- Keeps two thin ball bearings, with their own seals, in the hub of a swinging robot lever.
- The bearings' outer rings are 200 across and end flush with the lever's face, or a few hundredths proud.
- This part must press on those outer rings only. A motor flange 172 across stands still inside it, on the same axis, and must stay clear. From 16 mm out from the lever's face the flange flares to 244, over the ring.
- The lever's face is about 252 across and has six M6 threads on a 226 circle, evenly spaced.
- Load: the lever's rods pull off its middle plane and tip it with up to about 650 N m, which is roughly 3 kN of thrust on one side of the ring.
- The lever swings slowly, in a dusty hall.
- 400 a year.

A flat ring does this. The bore is 190, so it laps 5 mm over the bearings' outer rings and stays 9 mm clear of the still flange inside. The outside is 246, about 3 mm short of the lever's edge all round, with 6.6 holes on the 226 circle. With socket heads 6 mm high, ring and screws stand 11 mm off the lever's face, 5 short of where the flange flares. The ring is screwed on before the flange, which would not pass through it.

Thickness follows from the thrust. If one screw's share of the ring, 118 mm, took all 3 kN on a lever of 15.5 mm, the bending would be 46 N m. On 5 mm plate that gives about 95 N/mm², well inside S235. At 3 mm it would be 260 and the ring would yield.

Laser-cut plate needs no turning, because the screws locate the ring and its bore touches nothing. It is tumbled and blackened; paint under it would settle and loosen the clamping.

The model, in CadQuery:

```python
"""Lever ring."""

import cadquery as cq

CLEARANCE = {3: 3.4, 4: 4.5, 5: 5.5, 6: 6.6, 8: 9, 10: 11, 12: 13.5, 14: 15.5, 16: 17.5, 20: 22, 24: 26}
BOLT_CIRCLE, BOLT_COUNT, BOLT_SIZE = 226, 6, 6
LEVER_RING = (190, 246, 5)

result = (
    cq.Workplane("XY")
    .circle(LEVER_RING[1] / 2)
    .circle(LEVER_RING[0] / 2)
    .polarArray(BOLT_CIRCLE / 2, 0, 360, BOLT_COUNT)
    .circle(CLEARANCE[BOLT_SIZE] / 2)
    .extrude(LEVER_RING[2])
)
```
